This housing carries a wet mop roller that slides out of a robot's side. Datum: roller axis; x forward, y inward from the outer end, z up.

- Roller: 45 mm, y 9 to 267, withdrawn through the outer end. A drip cover turns round it at radius 24.7.
- Roller's cap: x −25 to 31.5, 2 mm thick; closes the outer end and bears the roller there. Its hook catches behind a rib at x 31, y 11.
- Slide plate on top, z 31.5; screws at (x, y) 24, 100; 24, 134; 4.2, 115.
- Sprinkler bar under the roof, fed at 19.3, 227.
- Scraper: top z 4, screws at x 28.2, y 24, 78, 150, 206, 257.
- Tray: x 23 to 32, z −11 to 3; suction hose at 27.5, 234.
- Motor sleeve: flange y 278.5, screws at (x, z) 18.5, −7.5; 14, 14; −9, 17.9. The roller motor's lead leaves through the inner end at −3, 11.
- Cover's gear motor, 12 × 10 × 28: axis z 32, face y 265.

Bay: x −29.5 to 36.5, y to 286, within 181 mm of x 88, y 143; at the inner end within 171 mm of it, as the robot's shell stands there. Floor load 10 N, roller torque 1.2 N·m. Dirty water. 200,000 yearly.

Everything hangs round one roller, so I make one long hood, open below, instead of a frame with brackets. Its shell measures 61.5 × 43 × 280.5 mm with 2 mm walls. PC-ABS is tough enough for knocks against furniture, and moulding forms all the seats at once.

- The upper rear edge has a radius of 22 mm. The outer rear corner is bevelled by 30° and the inner one cut away, to stay within the round outline.
- The outer end has a gate in the shape of the roller's cap. The inner end is closed, and a round lobe reaches down behind the motor sleeve.
- The scraper's five bosses reach down to z 4 and are tied to the front wall by ribs.
- A pipe through the roof ends at z −5.8, low in the tray.
- Three windows in the front wall catch the tray, so it snaps in without screws.
- The gear motor lies in a cradle in the roof, with two screw bosses.

The tool parts at the lower edge; slides form both ends and the front windows.

The part in CadQuery (millimetres):

```python
"""Mop housing."""

from math import cos, radians, sin, tan
import cadquery as cq

DRAFT = 0.6
WALL = 2.0
PILOT = 2.3
BOSS = 6.2
SMALL_PILOT, SMALL_PASS, SMALL_BOSS = 1.75, 2.5, 4.8  # for 2.2 thread-forming screws
MOP_D = 45
MOP_L = 280.5
PILE_Y = (9, 267)
HOOD_X, HOOD_Z, HOOD_REAR_Z, HOOD_CORNER, BEVEL_X, BEVEL = (-27.5, 34), (-11.5, 31.5), -7, 22, -17, 30
SHIELD_R = (23.3, 24.7)
SHIELD_MODULE, SHIELD_TEETH, SHIELD_PINION, SHIELD_MOTOR_Y = 0.8, 50, 30, 265
SHIELD_MOTOR_Z = SHIELD_MODULE * (SHIELD_TEETH + SHIELD_PINION) / 2
RINSE_X = 9.3
RINSE_Y = (14, 264)
RINSE_SPLITS = 5
LANE_PITCH = 2
SCRAPER_Z = 4
SCRAPER_TABS = (24, 78, 150, 206, 257)
SCRAPER_SCREW_X = 28.2
TRAY_FINGERS = (50, 128)
TRAY_X = (23.2, 31.7)
TRAY_Z = (-11, 3)
TRAY_BARBS = (90, 170, 245)
RINSE_INLET, WASTE_PIPE = (RINSE_X + RINSE_SPLITS * LANE_PITCH, 227), (27.5, 234)
RINSE_PINS = [(RINSE_X + 7, y) for y in (RINSE_Y[0] + 4, RINSE_Y[1] - 4)]
STRAINER, STRAINER_Z = (6.6, 50, 4), TRAY_Z[0] + 2.2
PIPE_FOOT = STRAINER_Z + STRAINER[2] - 1
SLEEVE_Y, SLEEVE_SEAT, SLEEVE_EARS = (200, MOP_L - WALL), MOP_L, [(18.5, -7.5), (14, 14), (-9, 17.9)]
SADDLE_SCREWS = [(24, 100), (24, 134), (4.2, 115)]
STRAP_SPAN, STRAP_BACK = 9.3, 14  # screws of the small gear motors


def block(xs, ys, zs):
    """A plain box between its limits."""
    size = [b - a for a, b in (xs, ys, zs)]
    return cq.Workplane("XY").box(*size, centered=False).translate((xs[0], ys[0], zs[0]))


def panel(xs, ys, start, end):
    """A rectangular block that narrows by its draft from start to end."""
    centre = ((xs[0] + xs[1]) / 2, (ys[0] + ys[1]) / 2, start)
    return cq.Workplane("XY", origin=centre).rect(xs[1] - xs[0], ys[1] - ys[0]).extrude(end - start, taper=DRAFT)


def discs(d, places, start, end, draft=DRAFT):
    """Round posts that narrow by their draft from start to end."""
    return cq.Workplane("XY", origin=(0, 0, start)).pushPoints(places).circle(d / 2).extrude(end - start, taper=draft)


def across(start):
    """A workplane square to the roller, with x and z as its axes."""
    return cq.Workplane("XZ", origin=(0, start, 0))


def pilots(places, mouth, depth, d=PILOT):
    """Cored holes for thread-forming screws, with a lead-in; depth is signed."""
    way, r, lean = (1 if depth > 0 else -1), d / 2, abs(depth) * tan(radians(DRAFT))
    core = (
        cq.Workplane("XZ")
        .polyline([
            (0, mouth - way * 0.01),
            (r + 0.35, mouth - way * 0.01),
            (r + 0.02, mouth + way * 0.4),
            (r + 0.02 - lean, mouth + depth),
            (0, mouth + depth),
        ])
        .close()
        .revolve(360, (0, 0, 0), (0, 1, 0))
        .val()
    )
    return cq.Workplane("XY").pushPoints(places).eachpoint(lambda loc: core.moved(loc))


def bosses(places, foot, top, d=BOSS):
    return discs(d + 2 * abs(top - foot) * tan(radians(DRAFT)), places, foot, top)


def hood_plan(inset=0):
    """Its outer rear corner is bevelled to follow the body's rim."""
    start = BEVEL_X + inset * tan(radians(BEVEL / 2)), inset
    far = start[0] + 40 * cos(radians(180 - BEVEL)), start[1] + 40 * sin(radians(180 - BEVEL))
    return [start, (50, inset), (50, MOP_L - inset), (far[0], MOP_L - inset), far]


def hood(inset=0):
    (x0, x1), (z0, z1) = HOOD_X, HOOD_Z
    plan = (
        cq.Workplane("XY", origin=(0, 0, z0 - 3))
        .polyline(hood_plan(inset))
        .close()
        .extrude(z1 - z0 + 4, taper=DRAFT)
    )
    return (
        across(-1)
        .polyline([
            (x0 + inset, z0 - inset),
            (x1 - inset, z0 - inset),
            (x1 - inset - 0.5, z1 - inset),
            (x0 + inset + 0.5, z1 - inset),
        ])
        .close()
        .extrude(-(MOP_L + 2))
        .edges("|Y and >(1,0,1)")
        .fillet(1.5)
        .edges("|Y and >(-1,0,1)")
        .fillet(HOOD_CORNER - inset)
        .intersect(plan)
    )


def cap_room(end, grow=0):
    """The part of the outer face that comes away with the roller; the housing reaches under its two lower corners."""
    r, x0, x1, z0, z1 = MOP_D / 2 + 0.4 + grow, HOOD_X[0] + WALL + 0.5 - grow, HOOD_X[1] - WALL - 0.5 + grow, HOOD_Z[0] - grow, HOOD_REAR_Z - grow
    length = end + 1
    plain = (
        across(-1)
        .polyline([
            (x0, z1 + 3),
            (x0 + 2.4, z1),
            (-15, z0),
            (x1 - 4, z0),
            (x1, z0 + 4),
            (x1 - 0.4, 19 + grow),
            (0, 19 + grow),
            (0, -3 + grow),
            (x0 + 0.1, -3 + grow),
        ])
        .close()
        .extrude(-length)
        .edges("|Y and >(1,0,1)")
        .fillet(2)
    )
    return (
        across(-1)
        .circle(r)
        .extrude(-length)
        .intersect(block((-40, 40), (-2, end + 1), (-5, 40)))
        .union(across(-1).circle(20 + grow).extrude(-length))
        .union(plain)
    )


def cap_gate():
    """The room of the end cap, deeper through the bevel."""
    rear = (
        cap_room(PILE_Y[0], 0.2)
        .intersect(block((-40, 0), (-2, PILE_Y[0] + 1), (-40, 40)))
        .union(block((HOOD_X[0] - 1, 0), (-1, PILE_Y[0]), (HOOD_Z[0] - 1, HOOD_REAR_Z)))
    )
    return cap_room(WALL + 1, 0.2).union(rear)


def small_motor_seat(face, start, end, grow=0):
    return panel((-6.05 - grow, 6.05 + grow), (face - 28.1 - grow, face + 0.1 + grow), start, end)


def rear_corner():
    """The corner that would stand out of the body; it widens upwards."""
    x0, (z0, z1) = HOOD_X[0], HOOD_Z
    height = z1 + 1 - z0
    return (
        cq.Workplane("XY", origin=(0, 0, z1 + 1))
        .polyline([(x0 - 1, PILE_Y[1] - 4), (-13, MOP_L + 0.5), (-13, MOP_L + 5), (x0 - 1, MOP_L + 5)])
        .close()
        .offset2D(height * tan(radians(DRAFT)), "intersection")
        .extrude(-height, taper=DRAFT)
    )


CAP_RIB_Y = 11
END_LOBE = 34


def make_mop_housing():
    (x0, x1), (z0, z1), ceiling = HOOD_X, HOOD_Z, HOOD_Z[1] - WALL
    straps, seat_z = [(s * STRAP_SPAN, SHIELD_MOTOR_Y - STRAP_BACK) for s in (1, -1)], SHIELD_MOTOR_Z - 5
    housing = (
        hood()
        .cut(hood(WALL))
        .union(panel((-7.6, 7.6), (SHIELD_MOTOR_Y - 31, SHIELD_MOTOR_Y + 1.6), ceiling + 0.6, SHIELD_R[1] + 0.7))
        .union(bosses(straps, ceiling + 0.4, SHIELD_MOTOR_Z + 5, 5.2))
        .cut(pilots(straps, SHIELD_MOTOR_Z + 5, -7, SMALL_PILOT))
        .cut(small_motor_seat(SHIELD_MOTOR_Y, SHIELD_MOTOR_Z + 6, seat_z, 0.05))
        .cut(panel((-2.4, 2.4), (SHIELD_MOTOR_Y - 1, SHIELD_MOTOR_Y + 3), z1 + 1, SHIELD_MOTOR_Z - 2.4))
    )

    # the window of the cover's pinion, and the rear corner
    housing = (
        housing
        .cut(panel((-14, 14), (SHIELD_MOTOR_Y + 1.9, SLEEVE_Y[1] - 2.5), z1 + 1, 20))
        .cut(rear_corner())
    )

    # the gate for the end cap, and the raised rear edge
    rib_x = x1 - WALL - 0.7
    housing = (
        housing
        .cut(cap_gate())
        .cut(block((x0 - 1, x0 + WALL + 1), (-1, MOP_L + 1), (z0 - 1, HOOD_REAR_Z)))
        .union(panel((rib_x - 1.2, rib_x + 1.2), (CAP_RIB_Y - 0.95, CAP_RIB_Y + 0.95), ceiling + 0.5, 4))
    )

    # bosses of saddle and scraper, fingers that keep the tray on its catches, pins of the nozzle bar, water ports
    housing = (
        housing
        .union(discs(BOSS + 0.4, SADDLE_SCREWS, ceiling + 1, z1 - 7.8))
        .cut(pilots(SADDLE_SCREWS, z1, -6.6))
    )
    ties = [*((y, 2.1) for y in SCRAPER_TABS), *((y, 0.95) for y in TRAY_FINGERS), (WASTE_PIPE[1], 2.3)]
    for y, half in ties:
        housing = housing.union(panel((SCRAPER_SCREW_X + 0.4, x1 - 1), (y - half, y + half), ceiling + 0.1, SCRAPER_Z))
    scraper_screws = [(SCRAPER_SCREW_X, y) for y in SCRAPER_TABS]
    housing = (
        housing
        .union(bosses(scraper_screws, ceiling + 0.1, SCRAPER_Z, SMALL_BOSS - 0.2))
        .cut(pilots(scraper_screws, SCRAPER_Z, 16, SMALL_PILOT))
    )
    for y in TRAY_FINGERS:
        housing = housing.union(panel((TRAY_X[1] - 3.6, TRAY_X[1] - 0.85), (y - 1.1, y + 1.1), ceiling + 0.1, -1))
    housing = (
        housing
        .union(discs(2.4, RINSE_PINS, ceiling + 0.5, ceiling - 1.2, 0))
        .union(discs(6.4, [WASTE_PIPE], ceiling + 1, PIPE_FOOT))
        .cut(discs(3.9, [WASTE_PIPE], z1 - 4, TRAY_Z[0]))
        .cut(discs(4, [WASTE_PIPE], z1 + 1, z1 - 4, 0))
        .cut(discs(4, [RINSE_INLET], z1 + 1, ceiling - 0.01, 0))
    )

    # catches of the tray, lobe and holes of the motor sleeve
    lobe = (
        across(MOP_L - 5)
        .circle(END_LOBE / 2)
        .extrude(-10)
        .intersect(panel((-20, 20), (MOP_L - WALL + 0.05, MOP_L - 0.1), z0, -END_LOBE))
    )
    catches = (
        cq.Workplane("YZ", origin=(x1 - WALL - 1, 0, 0))
        .pushPoints([(y, TRAY_Z[1] - 0.7) for y in TRAY_BARBS])
        .rect(9, 2.4)
        .extrude(WALL + 2)
    )
    hole_depth = MOP_L + 1 - (SLEEVE_Y[1] - 1)
    return (
        housing
        .union(lobe)
        .cut(catches)
        .union(across(SLEEVE_SEAT).pushPoints(SLEEVE_EARS).circle(5.4 / 2).extrude(1))
        .cut(across(MOP_L + 1).pushPoints(SLEEVE_EARS).circle(SMALL_PASS / 2).extrude(hole_depth))
        .cut(across(MOP_L + 1).center(-3, 10).slot2D(22, 6, 90).extrude(hole_depth))
    )


result = make_mop_housing()
```
